- Where it works: between the two decks of a drone's hub, 42 mm apart, above the socket of a landing leg. Two stand side by side over each socket.
- Purpose: carry the leg's sideways moment from the lower deck up to the upper one, so that the thin lower deck does not bend alone.
- Datum: middle of its foot on the lower deck; y in the direction of the moment.
- Below: two M3 screws at y = ±11 come down through this part and the deck into the socket. Their heads are 5.5 mm across and need a straight key from above.
- Above: one M3 screw comes down through the upper deck at y = 0.
- Load: a hard landing on one side gives 25 N m at the leg's top, shared by the two.
- Quantity: 800 a year.

Taken over the 42 mm between decks, 25 N m is about 600 N at the upper deck, or 300 N for each brace. The brace is thus a short upright cantilever, and it gets that shape: wide at the foot, slim at the top.

The foot is 30 x 8 mm and 6 mm thick, and the socket's own screws clamp it. The column tapers from 11 mm to 7 mm. At its root, 300 N x 36 mm over a section modulus of 161 mm³ gives 67 MPa. The fillets there have a 2.7 mm radius, which just fits beside the screw heads.

I choose 7075-T6 for reserve in harder landings and mill the profile from 8 mm thickness. The top is tapped M3, 7.5 mm deep, with 2 mm of metal left on the narrower sides.

The part in build123d (millimetres):

```python
"""Leg brace. Two stand over each socket, on its screws, and take the leg's moment up to the top plate.
Here y runs up from the lower deck, and x runs along the foot: it is the brief's y."""

from build123d import *

M3 = 3
M3_CLOSE = 3.2
THREAD_DEPTH = 7.5
HUB_GAP = 42
SOCKET_SCREW_Y = 11
BRACE_T, BRACE_FOOT, BRACE_ROOT, BRACE_TIP = 8, (30, 6), 11, 7

foot, sole = BRACE_FOOT
half = [(foot / 2, 0), (foot / 2, sole), (BRACE_ROOT / 2, sole), (BRACE_TIP / 2, HUB_GAP)]
with BuildPart() as brace:
    with BuildSketch() as outline:
        Polygon(*half, *[(-x, y) for x, y in half[::-1]], align=None)
        fillet([v for v in outline.vertices() if abs(v.X) < BRACE_ROOT and v.Y < 2 * sole], 2.7)
    extrude(amount=BRACE_T / 2, both=True)
    with Locations(Plane((0, HUB_GAP, 0), x_dir=(1, 0, 0), z_dir=(0, 1, 0))):
        Hole(M3 / 2, THREAD_DEPTH)
        with GridLocations(2 * SOCKET_SCREW_Y, 0, 2, 1):
            Hole(M3_CLOSE / 2)

result = brace.part
```
